On a dispensing machine, one column of the gantry has to stand on top of an electrical control box. The part closes that box and carries the column.

- Datum: the box's outer rear left corner, seen from above; x to the right, y to the front.
- The box is folded from 5 mm steel and open at the front and top. It is 225 mm wide, its sides run 163 mm forward, and its rear corners have a 10 mm outer radius.
- A thin front panel closes the box at y = 163.5 mm and carries no load.
- The column is 80 x 40 mm, long side along x, centred at x = 80, y = 105. Its end has M8 threads at x = 60 and 100, reached from inside the box.
- It presses down with up to 250 N, and should sink less than 0.1 mm.
- 60 a year.

This is a lid that works as a beam between the box's side walls. Taking only a strip 100 mm wide over the 215 mm between them, 250 N bends an 8 mm plate by 0.06 mm. At 5 mm the same strip would give about 0.24 mm, so 8 mm it is.

The plate measures 221 x 161 mm. It stays 2 mm inside the box's outer faces at the sides and rear, which leaves a step for the weld. The rear corners have an 8 mm radius and so follow the box's 10 mm bends at the same distance. The front edge stops 0.5 mm short of the panel.

Two 9 mm holes pass the column's M8 screws from below. S235 is laser-cut, welded to the box and coated with it.

The model, in CadQuery:

```python
"""Box lid. The brief's datum lies at x = -440, y = -335; here y runs to the rear, and z = 0 is the lid's top."""

import cadquery as cq

DEPTH = 1000
SHEET = 1.5
PAN_GAP = 0.5
BOX_X = (-440, -215)
BOX_BACK = -335
BOX_T = 5
BOX_LID_T = 8
SPAN = 720
SLOTTED = 40
COLUMN_Y = (-440, 255)
CLEAR = {3: 3.4, 4: 4.5, 5: 5.5, 6: 6.6, 8: 9}  # ISO 273
BOTH = (-1, 1)


def corners(a, b):
    return [(i * a, j * b) for i in BOTH for j in BOTH]


COLUMN_SCREWS = [(a + b, y) for a, b in corners(SPAN / 2, SLOTTED / 2) for y in COLUMN_Y]
LID_SCREWS = [(x, y) for x, y in COLUMN_SCREWS if x < BOX_X[1] and y < BOX_BACK]
BOX_FRONT = SHEET + PAN_GAP - DEPTH / 2

result = (
    cq.Workplane("XY")
    # set back from the walls for the weld
    .moveTo(sum(BOX_X) / 2, (BOX_FRONT + BOX_BACK - 2) / 2)
    .rect(BOX_X[1] - BOX_X[0] - 4, BOX_BACK - 2 - BOX_FRONT)
    .extrude(-BOX_LID_T)
    .edges("|Z and >Y")
    .fillet(2 * BOX_T - 2)
    .pushPoints(LID_SCREWS)
    .hole(CLEAR[8])
)
```
